- Closes the front end of a fat drawer under a kebab machine, and carries its handle.
- Datum: the bench, and the drawer's middle plane.
- The drawer is a trough of 1 mm stainless with an open end: 202 mm wide outside, its underside 14 mm above the bench, its top at 53 mm. A rim 11 mm wide runs outward along each top edge.
- A water bath's floor lies 62 mm above the bench, over the drawer. A frame tube ends 132 mm to one side of the middle plane.
- The handle has two M6 inserts, 112 mm apart, to sit 44 mm above the bench.
- The end must hold liquid fat, and hide the gap from bath to bench.
- It is pulled daily, often roughly. 200 a year.

To hold fat, the front is welded all round the trough's end, so it is stainless 304 like the trough. It is 1.5 mm thick rather than 1 mm, because the handle pulls on it at just two points.

It is 222 mm wide, which covers the trough and nearly all of its rims and stays clear of the frame tube. It reaches from 2 to 61 mm above the bench: 1 mm stays free under the bath, and 2 mm lets it pass over crumbs and uneven spots.

Below the trough the sheet would have a free edge that hands and benches knock. A flange turned 13 mm outward stiffens it. That is the only bend, so laser and press brake do the job without tooling. Two 6.6 mm holes take the handle's screws from inside. Their lower edges lie 26 mm above the trough's floor and 12 mm below its top, and bare screw heads don't seal, so a fuller drawer would leak fat there. An M6 sealing washer with an FKM lip therefore goes under each head. It is 1 mm thick, so the 12 mm screws still reach 9.5 mm into the handle's inserts.

CAD program (CadQuery, mm):

```python
"""Drawer front. z = 0 is the bench, y = -239 the drawer's middle plane, and x = 182 the trough's end; +x points out of the drawer."""

import cadquery as cq

CLEARANCE = {3: 3.4, 4: 4.5, 5: 5.5, 6: 6.6, 8: 9, 10: 11}  # ISO 273, medium

BATH_Z = (62, 170)
DRAWER_X = (-172, 182)
DRAWER_Y = (-340, -138)
DRAWER_T = 1.5
DRAWER_END_Y = (-350, -128)
HANDLE_Z, HANDLE_PITCH = 44, 112
HANDLE_D, HANDLE_LENGTH = 6, 12

x, foot, top = DRAWER_X[1], 2, BATH_Z[0] - 1
flange = 13
bend = 2 * DRAWER_T  # outer radius; the inner one is the sheet's thickness

front = (
    cq.Workplane("XZ", origin=(0, DRAWER_END_Y[1], 0))
    .moveTo(x, top)
    .lineTo(x, foot + bend)
    .tangentArcPoint((x + bend, foot), relative=False)
    .lineTo(x + flange, foot)
    .lineTo(x + flange, foot + DRAWER_T)
    .lineTo(x + bend, foot + DRAWER_T)
    .tangentArcPoint((x + DRAWER_T, foot + bend), relative=False)
    .lineTo(x + DRAWER_T, top)
    .close()
    .extrude(DRAWER_END_Y[1] - DRAWER_END_Y[0])
)

# a sealing washer under each head keeps the fat in
handle_holes = (
    cq.Workplane("YZ", origin=(x, sum(DRAWER_Y) / 2, HANDLE_Z))
    .rarray(HANDLE_PITCH, 1, 2, 1)
    .circle(CLEARANCE[HANDLE_D] / 2)
    .extrude(HANDLE_LENGTH)
)

result = front.cut(handle_holes)
```
